- 4,000 a year, two to each circuit board.
- The bar spaces and insulates 40 brass posts that join the board to a socket strip below, and holds them together until they are soldered.
- Posts: 0.64 mm square, two rows of 20 at 2.54 mm pitch both ways, centred on the bar. Each end tapers to 0.25 mm.
- Datum: the board's lower face. One bar stands against it; the other starts 13.5 mm below. The socket's mouth is at 17 mm, so a bar has 3.5 mm of height.
- Both bars are pushed on over the posts' upper ends, so posts enter from the face away from the board.
- Mating pushes the posts towards the board with 2 N each, 80 N in all.
- The joints are washed after soldering, and water must drain from under the bar.
- 24 V electrical box, 5 to 50 °C; the insulation must not feed a fire.

Forty small square holes that must grip call for a moulding. Glass-filled PA6 of V0 grade is stiff, insulates and resists burning.

The body is 50.8 x 5.08 mm, half a pitch beyond the outer posts, and 2.4 mm thick. Past its funnel, each hole narrows from 0.61 to 0.58 mm with 0.5° of draft. It is thus 0.03 to 0.06 mm under the post and grips over about 2 mm. A funnel 1.1 mm wide on the entry face catches a 0.25 mm tip that is up to 0.4 mm off centre, which matters with 40 posts entering at once.

On the board side, 19 feet 0.4 mm high stand between the post columns, with 1.54 mm gaps for wash water. If the whole 80 N came through them, their 80 mm² would see 1 MPa. Total height is 2.8 mm, within the 3.5 mm allowed. The outside has 1° of draft, and small break-off notches mark each pitch along the long sides.

The model, in FreeCAD:

```python
"""Long bar. The posts enter by the funnels below; the feet on top stand on the board."""

import math

import FreeCAD as App
import Part
from FreeCAD import Vector

PITCH = 2.54
BAR_T = 2.4
BAR_FOOT = 0.4
BAR_NOTCH = 0.5
BAR_HOLE, BAR_FUNNEL, BAR_DRAFT = 0.62, 1.1, 0.5  # the hole narrows to 0.58 and grips the post
columns = 20


def outline(z, inset):
    """Outline of the bar at height z, with all its sides moved in by inset."""
    x_end, y_end = columns * PITCH / 2, PITCH
    depth = BAR_NOTCH / math.sqrt(2) + inset * math.sqrt(2)
    mouth = depth - inset
    side = [(-x_end + inset, -y_end + mouth), (-x_end + mouth, -y_end + inset)]
    for i in range(1, columns):  # break-off notches
        x = i * PITCH - x_end
        side += [(x - mouth, -y_end + inset), (x, -y_end + depth), (x + mouth, -y_end + inset)]
    side += [(x_end - mouth, -y_end + inset), (x_end - inset, -y_end + mouth)]
    points = [Vector(x, y, z) for x, y in side] + [Vector(-x, -y, z) for x, y in side]
    return Part.makePolygon(points + points[:1])


inset = BAR_T * math.tan(math.radians(2 * BAR_DRAFT))
bar = Part.makeLoft([outline(0, inset), outline(BAR_T, 0)], True, True)

feet = []
for i in range(columns - 1):
    x = (i - (columns - 2) / 2) * PITCH
    feet.append(Part.makeBox(1, 4.2, BAR_FOOT, Vector(x - 0.5, -2.1, BAR_T)))
bar = bar.fuse(feet)

for width, depth, taper in ((BAR_HOLE, BAR_T, BAR_DRAFT), (BAR_FUNNEL, 0.5, 30)):
    a = width / 2
    b = a - depth * math.tan(math.radians(taper))
    # the wedge narrows along y, so turn it up to z
    hole = Part.makeWedge(-a, 0, -a, -b, -b, a, depth, a, b, b)
    hole = hole.rotated(Vector(0, 0, 0), Vector(1, 0, 0), 90)
    holes = []
    for i in range(columns):
        x = (i - (columns - 1) / 2) * PITCH
        for y in (-PITCH / 2, PITCH / 2):
            holes.append(hole.translated(Vector(x, y, 0)))
    bar = bar.cut(holes)

result = bar
Part.show(result)
```
